A telescoping steering shaft needs its sliding joint kept free of water and grit, with lithium grease inside. From the cover's tube-side end as datum, a double-D tube of 25.4 by 20 mm fills the first 25 mm; at 6 mm its flats have cross notches, 4.2 mm wide and 0.7 deep. A double-D shaft, 19.05 by 14 mm, comes out of the tube. In service it moves a few millimetres, but the fitter may draw it out by 80 mm. A yoke's collar, 24.5 mm across, stands 78 mm from the datum at the short end of normal use, and in a crash comes on to 58 mm. The temperature runs from -40 to 100 °C. Make 20,000 a year.

Chloroprene stands the grease and the weather. The boot is injection moulded between two halves on a core and blown off it.

- **Cuff:** its bore is 1.4 mm under the tube's size, so it is stretched on and grips. Two inner ridges, 3.2 mm wide and 0.7 high, drop into the notches and stop it creeping off.
- **Folds:** four, at 8 mm pitch, 37 mm across with a 1.6 mm wall. They take the small movements of service. Following 80 mm would need a far longer boot than the 78 mm available.
- **Lip:** for longer movements the shaft slides through a 2 mm thick lip at 68 mm. Its double-D opening is 0.6 mm tight on each side, so it wipes the shaft.
- **Length:** 77.5 mm, just short of the collar.

In a crash the collar shuts the folds. How far they give before going solid must be tested.

CAD program (CadQuery, mm):

```python
"""Boot. Drawn as moulded: the cuff is stretched over the tube, and the lip in the neck wipes the shaft."""

import math

import cadquery as cq

BOOT_START = 289
TUBE_END = 314
TUBE_DD = (25.4, 20)
TUBE_BORE, SHAFT_DD = (19.15, 14.1), (19.05, 14)  # a 3/4 inch double-D
LEAD_IN = 1
CUFF_D, CUFF_FLATS, PAD_AT, PAD_W, PAD_L, PAD_H = 30.5, 25, 14, 8, 14, 0.8
FOLDS, FOLD_START, FOLD_PITCH, FOLD_D, WAIST_D = 4, 37, 8, 37, 27
NECK_D, NECK_END, RIM_D, BOOT_L, SEAM_R = 28.5, 74, 26, 77.5, 0.3
BOOT_WALL, CUFF_GRIP, LIP_GRIP, LIP_AT, LIP_T = 1.6, 1.4, 1.2, 68, 2
RIDGE_AT = 6
RIDGE_W = 3.2
RIDGE_H = 0.7


def across(y):
    return cq.Workplane(cq.Plane(origin=(0, y, 0), xDir=(1, 0, 0), normal=(0, 1, 0)))


def double_d(size, grow, y, length):
    flats = across(y).rect(2 * size[0], size[1] + grow).extrude(length)
    return across(y).circle((size[0] + grow) / 2).extrude(length).intersect(flats)


cuff, bore = TUBE_END - BOOT_START, WAIST_D / 2 - BOOT_WALL
waist, crest = (WAIST_D - BOOT_WALL) / 2, (FOLD_D - BOOT_WALL) / 2
neck = FOLD_START + (FOLDS - 1) * FOLD_PITCH + 2.2 + 2
half_wall = BOOT_WALL / 2


def folds(grow):
    """The corners of the folds, on a line this far outside the middle of the wall."""
    rise = grow * math.tan(math.atan2(crest - waist, 2.2 - 1.7) / 2)
    fold = [
        (waist + grow, -2.2 - rise),
        (crest + grow, -1.7 - rise),
        (crest + grow, 1.7 + rise),
        (waist + grow, 2.2 + rise),
    ]
    return [(r, FOLD_START + k * FOLD_PITCH + y) for k in range(FOLDS) for r, y in fold]


def corners(r):
    """Selects the fold corners at this radius."""
    return cq.selectors.BoxSelector(
        (r - 0.1, FOLD_START - FOLD_PITCH / 2, -1), (r + 0.1, neck - 1, 1)
    )


profile = (
    cq.Sketch()
    .polygon([
        (0, 0), (CUFF_D / 2, 0), (CUFF_D / 2, cuff - 1), (WAIST_D / 2, cuff + 2),
        *folds(half_wall),
        (WAIST_D / 2, neck), (NECK_D / 2, neck + 1), (NECK_D / 2, NECK_END - 1),
        (RIM_D / 2, NECK_END), (RIM_D / 2, BOOT_L), (bore, BOOT_L), (bore, LIP_AT + LIP_T),
        (0, LIP_AT + LIP_T), (0, LIP_AT), (bore, LIP_AT),
        *reversed(folds(-half_wall)),
        (bore, cuff + 2), (0, cuff + 2), (0, 0),
    ])
    .vertices(corners(crest + half_wall) + corners(waist - half_wall))
    .fillet(1.7 + half_wall)
    .reset()
    .vertices(corners(crest - half_wall) + corners(waist + half_wall))
    .fillet(1.7 - half_wall)
    .reset()
)
boot = cq.Workplane("XY").placeSketch(profile).revolve(360, (0, 0, 0), (0, 1, 0))

for d, start, end in ((CUFF_D, 0, cuff - 1), (NECK_D, neck + 1, NECK_END - 1)):  # the mould's seam
    boot = boot.union(
        across(start).pushPoints([(-d / 2, 0), (d / 2, 0)]).circle(SEAM_R).extrude(end - start)
    )

flat = cq.Workplane("XY", origin=(0, 0, CUFF_FLATS / 2)).rect(CUFF_D, 2 * cuff).extrude(CUFF_D)
boot = boot.cut(flat).cut(flat.mirror("XY"))

pad = (
    cq.Workplane("XY", origin=(0, PAD_AT, CUFF_FLATS / 2))
    .placeSketch(cq.Sketch().rect(PAD_W, PAD_L).vertices().fillet(1).reset())
    .extrude(PAD_H, taper=20)
)
boot = boot.union(pad)

boot = boot.cut(double_d(TUBE_DD, -CUFF_GRIP, 0, cuff + 2))
mouth = boot.faces("<Y").val().innerWires()[0]
boot = boot.newObject(mouth.Edges()).chamfer(LEAD_IN)

for side in (1, -1):
    ridge = cq.Workplane("XY").box(TUBE_BORE[0], RIDGE_W, 2 * RIDGE_H)
    boot = boot.union(ridge.translate((0, RIDGE_AT, side * (TUBE_DD[1] - CUFF_GRIP) / 2)))

boot = boot.cut(double_d(SHAFT_DD, -LIP_GRIP, LIP_AT, LIP_T))

result = boot
```
